- Ties the rims of a drone frame's two plates together, and guides a long M3 screw from below up to the canopy.
- Datum: the bottom plate's upper face, on the pillar's axis.
- Plates: each 1 mm thick with a 6.2 mm hole; the top plate's underside is at +34 mm.
- Below: a plastic cover hangs here in a rubber grommet of 6 mm bore. The washer that holds it must stop at -8.1 mm.
- Above: the canopy's post has a 6.4 mm recess that drops over the pillar, with a brass face that must rest at +41 mm. The post's body starts at +38.5 mm.
- The plates must stay tied when the canopy is off.
- Load: about 500 N of compression from the tightened M3 screw.
- Outdoors, splashed from below. 900 a year.

The plates have to stay clamped without the canopy, so the pillar needs its own fixing at each plate and a free passage for the long screw. It is turned from 8 mm hexagon bar of 6061, whose flats take a spanner and give the plates their 34 mm shoulders.

- Both ends are M6 x 0.75 for thin 3 mm nuts. The fine thread leaves more wall round the 3.4 mm bore than a coarse one would.
- The head is 7 mm long: 1 mm of plate, 3 mm of nut and 3 mm of pilot for the canopy's recess. The nut ends at +38, 0.5 mm under the post.
- The foot is 8.1 mm long, so it passes through the grommet and the washer stops on metal.
- At the thread's root the section is about 11 mm², so 500 N gives some 45 MPa.
- A 0.5 mm chamfer at each end starts the nut and the recess.

The part in OpenSCAD (millimetres):

```openscad
// Pillar. Ties the rims of the plates by a nut at each end; the canopy screw inside it bears on metal at both.

$fn = 96;

eps = 0.01;

M3_CLEAR = 3.4;
LEAD_IN = 0.5;
ARM_Z = 424;
FRAME_T = 1;
PLATE_GAP = 34;
DECK_Z = ARM_Z - PLATE_GAP / 2;
BOTTOM_Z = DECK_Z - FRAME_T;
TOP_Z = ARM_Z + PLATE_GAP / 2;
SPACER_FLATS = 8;
SPIGOT_D = 6;
SPIGOT_NUT_H = 3;
PILOT_H = 3;  // a pillar's head stands over its nut and locates the canopy
SPIGOT_HEAD = FRAME_T + SPIGOT_NUT_H + PILOT_H;
COVER_H = 40;
COVER_WALL = 0.9;
RIM_PLAY = 0.5;  // between the trimmed rim and the top plate
COVER_Z = TOP_Z - RIM_PLAY - COVER_H;
SQUEEZED_LIP = BOTTOM_Z - SPIGOT_NUT_H - COVER_Z - COVER_WALL;  // under a post's nut, and as much again over the washer
FOOT_Z = COVER_Z - SQUEEZED_LIP;
SPIGOT_FOOT = DECK_Z - FOOT_Z;


// Threaded end with a lead-in, rooted in the bar below z = 0.
module spigot(length) {
    r = SPIGOT_D / 2;
    rotate_extrude()
        polygon([
            [0, -1],
            [r, -1],
            [r, length - LEAD_IN],
            [r - LEAD_IN, length],
            [0, length]
        ]);
}

// Hexagon bar between the plates; a nut on its threaded foot clamps the bottom plate, and the foot goes on through the cover's grommet.
module frame_post() {
    cylinder(r = SPACER_FLATS / 2 / cos(30), h = PLATE_GAP, $fn = 6);
    mirror([0, 0, 1])
        spigot(SPIGOT_FOOT);
}

module pillar() {
    difference() {
        union() {
            frame_post();
            translate([0, 0, PLATE_GAP])
                spigot(SPIGOT_HEAD);
        }
        translate([0, 0, -SPIGOT_FOOT - eps])
            cylinder(d = M3_CLEAR, h = SPIGOT_FOOT + PLATE_GAP + SPIGOT_HEAD + 2 * eps);
    }
}

pillar();
```
